A gear motor charges the breaker's closing spring by rocking a slotted pawl arm, one ratchet tooth for each turn. What we need is the crank between them.

Measured from the gearbox's face, the motor's shaft is 8 mm in diameter and 22 mm long, with a flat 3 mm from its axis from 6 mm on. Screw heads round it reach out to 7.1 mm. The pawl arm lies at 23.5 to 28.5 mm and has a slot 10.25 mm wide. Its pawl lies on the gearbox's side of it, at 9.4 to 15.4 mm, and reaches out to 54.5 mm from the arm's pivot. In front of the motor's shaft, the end of a fixed M8 stud stands at 30 mm.

The pawl arm's pivot is 71.6 mm from the motor's axis. A tooth is 12°, and the pawl needs 1.5° more to drop in; the swing must stay below two teeth. The arm needs 23.5 N m, and the motor is rated at 5 N m. Each charging takes 15 turns, and there are 10,000 chargings. It is a vented box outdoors, and we make 1,500 breakers a year.

The throw follows from the swing. At 9.5 mm the arm rocks through 2 x asin(9.5/71.6) = 15.2°, against the 13.5° it needs. Below 8.4 mm the pawl would miss its tooth. On the working stroke the crank's pin is about 81 mm from the arm's pivot, so the motor gives 23.5 N m/81 mm x 9.5 mm = 2.8 N m of its 5.

The body is 12 mm thick and fills the shaft from 10 mm to its end. Its 8.02 mm bore has a flat that takes the torque, and an M5 set screw presses on the shaft's flat to hold the crank in place. The body's end is rounded to 7 mm about the pin, and passes the pawl with 71.6 - 9.5 - 7 - 54.5 = 0.6 mm to spare.

The pin is 10 mm in diameter and 6 mm long. It reaches 4.5 mm into the pawl arm and stops 2 mm short of the stud. A 0.5 mm fillet rounds its foot.

The pin slides in its slot through 150,000 turns, so it is hardened by induction, which 42CrMo4 allows. Body and pin are milled from one block, which saves a joint.

The part in OpenSCAD (millimetres):

```openscad
// Motor crank. z = 0 is the body's rear, 10 mm out from the gearbox's face;
// z runs outward along the motor's axis.

$fn = 96;
eps = 0.01;

ROOT_R = 0.5;
MOTOR_THROW = 9.5;
MOTOR_CRANK_T = 12;
MOTOR_CRANK_PIN = [10, 6];     // diameter, length
MOTOR_SEAT = [8.02, 3.02];     // diameter, axis to flat

// Two round ends and the straight flanks between them.
module arm(a, ra, b, rb) {
    hull() {
        translate(a) circle(ra);
        translate(b) circle(rb);
    }
}

module motor_seat() {
    difference() {
        circle(d = MOTOR_SEAT[0]);
        translate([MOTOR_SEAT[1], -3]) square([2, 6]);  // the motor shaft's flat
    }
}

// A pin standing on z = 0, with a fillet of radius root around its foot.
module pin(d, length, root) {
    r = d / 2;
    rotate_extrude()
        polygon(concat(
            [[0, -eps], [r + root, -eps]],
            [for (i = [0 : 16])
                let (angle = 270 - 90 * i / 16)
                [r + root + root * cos(angle), root + root * sin(angle)]],
            [[r, length], [0, length]]
        ));
}

difference() {
    union() {
        linear_extrude(MOTOR_CRANK_T)
            difference() {
                arm([0, 0], 10, [MOTOR_THROW, 0], 7);
                motor_seat();
            }
        translate([MOTOR_THROW, 0, MOTOR_CRANK_T])
            pin(MOTOR_CRANK_PIN[0], MOTOR_CRANK_PIN[1], ROOT_R);
    }
    translate([0, 0, MOTOR_CRANK_T / 2])
        rotate([0, 90, 0])
            cylinder(d = 5, h = 20);
}
```
